- Job: the pressure tube of an air cylinder; it guides the piston and ties the two end caps together.
- Datum: one end face and the bore's axis. The other face is at 151 mm.
- Caps: 54 mm square with 8 mm corners. Their 39.9 mm spigots enter 8 mm at each end, with O-rings 2.8 to 5.5 mm in.
- Screws: four M6 at each end on a 38 mm square, reaching 16.3 mm in, tightened to 10 N m.
- Piston: runs in a 40 mm bore; its seals' free lips measure 40.8 mm and enter from an end.
- Sensors: magnetic, for 6 mm T-slots. The caps leave openings on both sides, 4.5 to 12 mm above and below the middle, from 22.3 mm off the axis outwards.
- Pressure: 10 bar, proof 20 bar. Splashes.
- 8,000 a year.

Screw threads, sensor slots and tube all run lengthwise, so one extrusion can hold them. Aluminium 6063-T6 extrudes well and lets the magnet's field through. Anodising protects it from splashes and gives the seals a hard surface.

The tube is 46 mm outside. A slot's rounded corner leaves about 2.9 mm of wall, which sees 1 x 20 / 2.9 = 7 N/mm² at 10 bar. Lobes 11 mm wide run to the corners and leave 2.5 mm on each side of an M6 thread. Their holes are extruded at 5 mm, the tap's core size, and tapped 18 mm deep in full thread.

The slots are 6.5 mm wide behind a 5.5 mm mouth, with floors at 22.3 mm to meet the caps' openings. I put two on each side, so the user can choose.

Each end of the bore has a 30° lead-in, 1.2 mm long. It opens to 41.4 mm, wider than the 40.8 mm lips. The bore is honed.

The model, in CadQuery:

```python
"""Barrel."""

from math import radians, tan
import cadquery as cq

BORE = 40
STROKE = 100
LENGTH = 105 + STROKE
PATTERN = 38
TAP_LEAD = 2.5  # pitches by which a tap's tip goes past the full thread
WIDTH = 54
CORNER = 8
CAP = 27
TOP = WIDTH / 2
RELIEF_FLOOR = 22.3
SCREW, SCREW_PITCH, SCREW_DRILL = 6, 1, 5
BARREL = LENGTH - 2 * CAP
TUBE, LOBE = 46, 11
SLOT_MOUTH, SLOT_Y, FIN = 5.5, 8.25, 1.5  # T-slots for 6 mm cylinder sensors
SLOT, LIP = 6.5, 1.2  # inside the slots
LEAD_IN, LEAD_ANGLE = 1.2, 30
BARREL_THREAD, SCREW_MOUTH = 18, 6.4
BARREL_TAPPED = BARREL_THREAD + TAP_LEAD * SCREW_PITCH
LEAD_MOUTH = BORE + 2 * LEAD_IN * tan(radians(LEAD_ANGLE))

lobe = cq.Workplane("XY").rect(2 * WIDTH, LOBE).extrude(BARREL)
envelope = cq.Workplane("XY").rect(WIDTH, WIDTH).extrude(BARREL).edges("|Z").fillet(CORNER)
tube = cq.Workplane("XY").circle(TUBE / 2).extrude(BARREL)
fins = (
    cq.Workplane("XY")
    .pushPoints([(0, -SLOT_Y), (0, SLOT_Y)])
    .rect(WIDTH, SLOT + 2 * FIN)
    .extrude(BARREL)
)
slots = (
    cq.Workplane("XY")
    .rarray(TOP + RELIEF_FLOOR - LIP, 2 * SLOT_Y, 2, 2)
    .rect(TOP - LIP - RELIEF_FLOOR, SLOT)
    .extrude(BARREL)
)
mouths = (
    cq.Workplane("XY")
    .rarray(WIDTH, 2 * SLOT_Y, 2, 2)
    .rect(3 * LIP, SLOT_MOUTH)
    .extrude(BARREL)
)
bore = (
    cq.Workplane("XZ")
    .polyline([
        (0, 0),
        (LEAD_MOUTH / 2, 0),
        (BORE / 2, LEAD_IN),
        (BORE / 2, BARREL - LEAD_IN),
        (LEAD_MOUTH / 2, BARREL),
        (0, BARREL),
    ])
    .close()
    .revolve(360, (0, 0, 0), (0, 1, 0))
)

barrel = (
    lobe.rotate((0, 0, 0), (0, 0, 1), 45)
    .union(lobe.rotate((0, 0, 0), (0, 0, 1), -45))
    .intersect(envelope)
    .union(tube)
    .union(fins)
    .cut(slots)
    .cut(mouths)
)
barrel = (
    barrel.edges("|Z")
    .filter(lambda e: abs(abs(e.Center().x) - TOP + LIP) > 0.01 and abs(e.Center().y) > 1)
    .fillet(0.4)
    .cut(bore)
)
barrel = (
    barrel.faces(">Z").workplane(origin=(0, 0, BARREL))
    .rarray(PATTERN, PATTERN, 2, 2)
    .hole(SCREW_DRILL)
)
for end in ("<Z", ">Z"):
    barrel = (
        barrel.faces(end).workplane(origin=(0, 0, 0))
        .rarray(PATTERN, PATTERN, 2, 2)
        .cskHole(SCREW, SCREW_MOUTH, 2 * LEAD_ANGLE, BARREL_TAPPED)
    )

result = barrel
```
